One bar is needed to join a crank pin to a rocker pin, 50 mm apart. Both pins are vertical journals of 6 mm. Each has a collar above and a retaining clip below, with 6.25 mm between them. Bronze bushes, 6 × 10 × 6, are pressed into the bar and run on the pins.

In work the bar carries up to 100 N, pulling and pushing by turns, up to nine strokes a minute for hours at a time. If the driven arm is blocked it sees 476 N in mid stroke, and several times that near the ends. Nothing else limits its width. The place is dry and hidden under a cover, but hard to reach, so it should need no oiling. Each machine has two, which makes 240 a year.

A flat bar is all this needs, laser-cut from S235 plate and zinc plated. I make it 6 thick, the same as the bushes, so they end flush and 0.25 of end play remains between collar and clip.

The outline is 18 wide with round ends, 68 long. At each bush that leaves 4 mm of metal on either side. The weakest section is (18 − 10) × 6 = 48 mm², so an arm blocked in mid stroke causes 476 / 48 = 10 MPa. Even several times that is little for S235; the width is there to hold the press fit.

The laser cuts the holes small, and both are then reamed to 9.98, which grips the 10 mm bushes. The 50 mm between centres, which sets the arm's mid position, comes from the laser, for a reamer follows the hole it finds. The laser holds it to about 0.1, which on the 60 mm rocker turns the arm by only 0.1°. The sintered bushes carry their own oil.

CAD program (build123d, mm):

```python
"""Link."""

import math
from build123d import *

LINK_L = 50
LINK_BUSH = (6, 10, 6)
BUSH_SEAT = 9.98
CUT = Mode.SUBTRACT


def lozenge(r0, r1, length, turn=0):
    """Two round ends, the first at the origin, joined by their tangents."""
    s = (r0 - r1) / length
    c = math.sqrt(1 - s * s)
    with BuildSketch() as outline:
        with BuildLine():
            ThreePointArc((r0 * s, r0 * c), (-r0, 0), (r0 * s, -r0 * c))
            Line((r0 * s, -r0 * c), (length + r1 * s, -r1 * c))
            ThreePointArc((length + r1 * s, -r1 * c), (length + r1, 0), (length + r1 * s, r1 * c))
            Line((length + r1 * s, r1 * c), (r0 * s, r0 * c))
        make_face()
    return outline.sketch.rotate(Axis.Z, turn)


with BuildPart() as link:
    with BuildSketch():
        add(lozenge(9, 9, LINK_L, 90))
        with Locations((0, 0), (0, LINK_L)):
            Circle(BUSH_SEAT / 2, mode=CUT)
    extrude(amount=LINK_BUSH[2])

result = link.part
```
